This part lets a robot's turntable slew more than one turn before it stops: it swings freely by 36° each way round a fixed post and carries a welded-on steel block, 40 mm high, that spans 18° between radii of 174 and 250 mm. The post is 320 mm across and rises 8 mm above a shoulder 334 mm across, and a reducer's case, 330 mm across, hangs 11 mm above that shoulder. In an overrun a dog pushes the block with 110 kN at 186 mm radius, while a fixed buffer, 50 mm across and centred 25 mm above the shoulder at 226 mm radius, pushes back with 90 kN; a cable guard turns at 272 mm radius, and 300 parts are needed a year.

The two forces balance about the axis, but they act on faces 18° apart. They leave 20 kN sideways and 200 × sin 9° = 31 kN outward, together 37 kN, which the ring must hand to the post. It is a flat ring, 321 mm inside and 366 mm outside, with 1 mm of play on the post's diameter so that it trails freely.

At 10 mm thick it has 1 mm of play under the reducer's case, which keeps it from lifting off. If one side of the ring carried all 37 kN, its section of 22.5 × 10 mm would see a mean pull of 164 MPa, which S355 bears.

Under the block the ring widens into an 18° tongue out to 254 mm radius. Tongue and block together are 50 mm high, so the buffer meets them over its whole height. The tongue's last 4 mm stand out beyond the block and give the weld a ledge.

All of this is one flat outline, cut from plate. The ring is blackened after the block is welded on.

The part in CadQuery (millimetres):

```python
"""Trailing ring."""

import math
import cadquery as cq


class TRAIL:
    seat_d = 320
    play = 1
    d = 366
    thick = 10
    block = (174, 250)
    arc = 18


def sin(angle):
    return math.sin(math.radians(angle))


def cos(angle):
    return math.cos(math.radians(angle))


def polar(radius, angle):
    return radius * cos(angle), radius * sin(angle)


def sector(outer, arc):
    """A part of a disc, about +x."""
    return (
        cq.Workplane("XY")
        .lineTo(*polar(outer, -arc / 2))
        .threePointArc((outer, 0), polar(outer, arc / 2))
        .close()
    )


plate = (
    cq.Workplane("XY")
    .circle(TRAIL.d / 2)
    .extrude(TRAIL.thick)
    .union(sector(TRAIL.block[1] + 4, TRAIL.arc).extrude(TRAIL.thick))
    .faces(">Z")
    .workplane(origin=(0, 0, 0))
    .hole(TRAIL.seat_d + TRAIL.play)
)

result = plate
```
